- Shifts a toy car's mass centre toward the tail, so that the car tips the right way in a stunt. At least 21 g, as far back as it will go.
- Sits in a closed plastic pod with two motors. Datum: pod centre; x along the motors, y toward the car's middle, z up.
- Outer motor: centre y -7.2, 10 mm across its flats in y, 12 mm in z, x ±7.5.
- Inner motor: its near flat at y 2.2.
- Pod walls, for x within ±5.8: y -16.4 at z 0; y -12.3 at z ±10; z ±12.6 at y -8.6; z ±13.4 from y -4.3 on.
- Pod ribs past both ends, for y within ±2.15: their faces at x ±6.1 at z 0, ±5.96 at z ±13.3.
- Must slide onto the motor along x and not rattle. Falls of 1 m.
- No lead: it's a toy. 200,000 a year.

Only the space round the outer motor is free, so the weight is a ring that fills it.

The section follows the pod's wall with 0.1 to 0.2 mm to spare and stops at y 2.0, just short of the inner motor. The hole copies the flat-sided motor with 0.1 mm all round, so the weight can't turn. That leaves about 306 mm². Over the 11.6 mm length, at 6.8 g/cm³, it makes 24 g.

Sintered steel suits this well. The shape is one constant section, pressed along x round a single core rod, with no draft and no machining. The thinnest walls, at the corners of the motor's flats, are over 3 mm, which powder fills easily. Zinc would weigh about the same but needs its flash trimmed.

Blackening in steam protects the steel. It's left without oil, which would keep glue from holding.

The motor and the pod's two halves shut the weight in. With no more than that it would rattle, for it could shift 0.2 mm across the motor and 0.3 mm along x. So two 1.5 mm drops of elastic, silicone-free glue tie it to the motor, each in the corner where the motor stands 1.7 mm out of the weight. One sits above the motor at one end and the other below it at the other end, so that neither end of the weight is left free to swing. They go on just before the motor is laid into the pod and are still soft then, so that the pod's ribs can push the weight to its place between them. In a fall the glue gives, and the pod stops the weight.

The part in build123d (millimetres):

```python
"""Counterweight."""

from functools import cache
from build123d import *

PLAY = 0.1
BAND_ROOM = [(0, -17.2, 8, 13.7, 2.2, 2.2), (3.5, -17, 8, 13.6, 2.2, 2.2), (5.8, -16.5, 8, 13.4, 2.2, 2.2), (7.2, -14, 7, 11.6, 2.2, 2.2)]
MOTOR_D = 12
MOTOR_FLATS = 10
MODULE = 0.4
PINION = 9
SPUR = 27
CENTRES = MODULE * (PINION + SPUR) / 2
WEIGHT = [(-16.3, 0), (-15.2, 5), (-12.2, 10), (-8.6, 12.4), (-4.3, 13.3)]  # two arcs of the counterweight in y, z, inside the pod's walls
WEIGHT_FLAT = CENTRES - MOTOR_FLATS / 2 - 0.2  # where it ends, before the inner motor


def motor_outline(play=0):
    with BuildSketch() as outline:
        Circle(MOTOR_D / 2 + play)
        Rectangle(MOTOR_FLATS + 2 * play, MOTOR_D + 1, mode=Mode.INTERSECT)
    return outline.face()


@cache
def make_counterweight():
    """It rings the rear pod's outer motor, where two drops of glue keep it from rattling, and the pod's two halves shut it in; in the pod's frame.
    The twisting car stands on three wheels, and turns its pod over rather than its body only while its centre of mass lies well behind the middle."""
    with BuildPart() as weight:
        with BuildSketch(Plane.YZ):
            with BuildLine():
                ThreePointArc(*WEIGHT[:3])
                ThreePointArc(*WEIGHT[2:])
                Polyline(WEIGHT[-1], (WEIGHT_FLAT, WEIGHT[-1][1]), (WEIGHT_FLAT, 0))
                mirror(about=Plane.XZ)
            make_face()
            with Locations((-CENTRES, 0)):
                add(motor_outline(PLAY), mode=Mode.SUBTRACT)
        extrude(amount=BAND_ROOM[2][0], both=True)
    return weight.part


result = make_counterweight()
```
